At the front of a plier stapler's magazine, a plate closes the staple chute, presses on the paper and limits the lever's swing. Relative to the pivot axis, its inner face must lie 45.8 mm ahead and its foot 13.3 mm below, and its top meets the frame's roof 14.2 mm above, where the roof's corners are rounded to a radius of 0.75 mm inside. The frame's cheeks are 18.5 mm apart and should centre it. Behind it stand the magazine's posts, 14.7 mm wide outside and reaching back to 34 mm ahead of the axis. The lever's tip, 3.6 mm wide and 6.4 mm high, passes through and sweeps from 12.5 mm above to 5.2 mm below; it may bear on its lower stop with 200 N. Every one of 20,000 staples slides down the inner face. Output is 200,000 a year.

Sliding staples call for a hard face, and the bends call for soft sheet. DC01, 1.2 mm thick, is bent in a progressive die, then case-hardened and chromed as a separate piece.

The plate is 18.1 mm wide at its front folds, so it fills the frame's opening with 0.2 mm a side and keeps the staple central. The posts are narrower, so the wings lean in 8° behind the folds and then run parallel, 14.8 mm apart, along the magazine. Four 2.4 mm holes in the wings take pips pressed out of the softer posts.

The slot is 4.1 mm wide and runs from 12.6 mm above the axis to 5.2 mm below; its ends are the lever's two stops. At the lower one the tip has turned about 14°, so its two 1.5 mm arms meet only the front edge of the sheet: 200 N over 3 mm is 67 N/mm. The arms, of S355, yield there until the edge bears about 0.2 mm wide; the dent is under 0.05 mm deep, and lowers the stop by no more than that. The top corners are cut 0.8 mm lower, which puts them just below the roof's 0.75 mm rounding, so the plate can use up its 0.2 mm a side and meet the flat of the cheek. A cut of 0.3 mm is too little: it leaves less than 0.1 mm a side, and a corner strikes the rounding first. The foot has a notch 3 mm high.

The model, in CadQuery:

```python
"""Nose plate. Its folds fill the frame's opening, and centre the staple over the pockets in the anvil that bend its legs; behind them the wings lean in to the magazine's posts."""

from math import cos, radians, sin, tan
import cadquery as cq

CHANNEL_W = 13.1
BODY_T = 1.5
LEVER_T = 1.5
MAG_T = 0.8
NOSE_T = 1.2
PLATED_PLAY = 0.3
PAINTED_PLAY = 0.5
MAG_W = CHANNEL_W + 2 * MAG_T
LEVER_W = MAG_W + PLATED_PLAY + 2 * LEVER_T
OPENING = LEVER_W + PAINTED_PLAY
FRONT = -47
ROOF = 16.5
FLOOR = -13.3
WING_L, WING_LEAN = 13, 8
PIP_D = 2.4
PIPS = [(-38, -2.5), (-38, 10)]
NOSE_W, NOSE_R, ROOF_RELIEF = OPENING - 0.4, NOSE_T / 2, 0.8
SLOT_W, SLOT_TOP, SLOT_BOTTOM, NOTCH_R, NOTCH_H, FOOT_R = 4.1, 12.6, -5.2, 3.1, 3, 1
FACE_Y, WING_Y = NOSE_W / 2 - NOSE_T - NOSE_R, (MAG_W + 0.1 + NOSE_T) / 2
FOLD_Y = FACE_Y + (NOSE_R + NOSE_T / 2) * tan(radians(45 + WING_LEAN / 2))
KNEE_X = FRONT + NOSE_T / 2 + (FOLD_Y - WING_Y) / tan(radians(WING_LEAN))
DROOP = 1
NOSE_TOP = (ROOF - BODY_T + FRONT * sin(radians(DROOP))) / cos(radians(DROOP))


def folded(d):
    """Solid within the folded sheet's surface that lies d outside its middle line."""
    wing = [
        (FRONT + NOSE_T / 2 - d, FOLD_Y + d * tan(radians(45 + WING_LEAN / 2))),
        (KNEE_X + d * tan(radians(WING_LEAN / 2)), WING_Y + d),
        (FRONT + WING_L, WING_Y + d),
    ]
    r = NOSE_R + NOSE_T / 2
    return (
        cq.Workplane("XY", origin=(0, 0, FLOOR))
        .polyline([(x, -y) for x, y in wing[::-1]] + wing)
        .close()
        .extrude(NOSE_TOP - FLOOR)
        .edges("|Z").edges("<X").fillet(r + d)
        .edges("|Z").edges(">>X[-2]").fillet(r - d)
    )


def nose_face():
    """The outline from the front: a slot for the lever's tip, a notch in the foot, and top corners cut to below the rounding of the roof's folds."""
    low = NOSE_TOP - ROOF_RELIEF
    half = [(NOSE_W + WING_L, FLOOR), (NOSE_W + WING_L, low), (FACE_Y, low), (FACE_Y - 1, NOSE_TOP)]
    front = cq.Workplane("YZ", origin=(FRONT - 1, 0, 0))
    depth = WING_L + 2
    notch = front.center(0, FLOOR + NOTCH_H - NOTCH_R).circle(NOTCH_R).extrude(depth)
    slot = (
        front.center(0, (SLOT_BOTTOM + SLOT_TOP) / 2)
        .rect(SLOT_W, SLOT_TOP - SLOT_BOTTOM)
        .extrude(depth)
        .edges("|X").fillet(0.3)
    )
    return (
        front.polyline(half + [(-y, z) for y, z in half[::-1]])
        .close()
        .extrude(depth)
        .cut(notch)
        .edges("|X").edges("<Z").filter(lambda e: abs(e.Center().y) < FACE_Y)
        .fillet(FOOT_R)
        .cut(slot)
    )


pips = cq.Workplane("XZ").pushPoints(PIPS).circle(PIP_D / 2).extrude(NOSE_W, both=True)

result = (
    folded(NOSE_T / 2)
    .cut(folded(-NOSE_T / 2))
    .faces(">X").edges("|Y").fillet(2)
    .cut(pips)
    .intersect(nose_face())
)
```
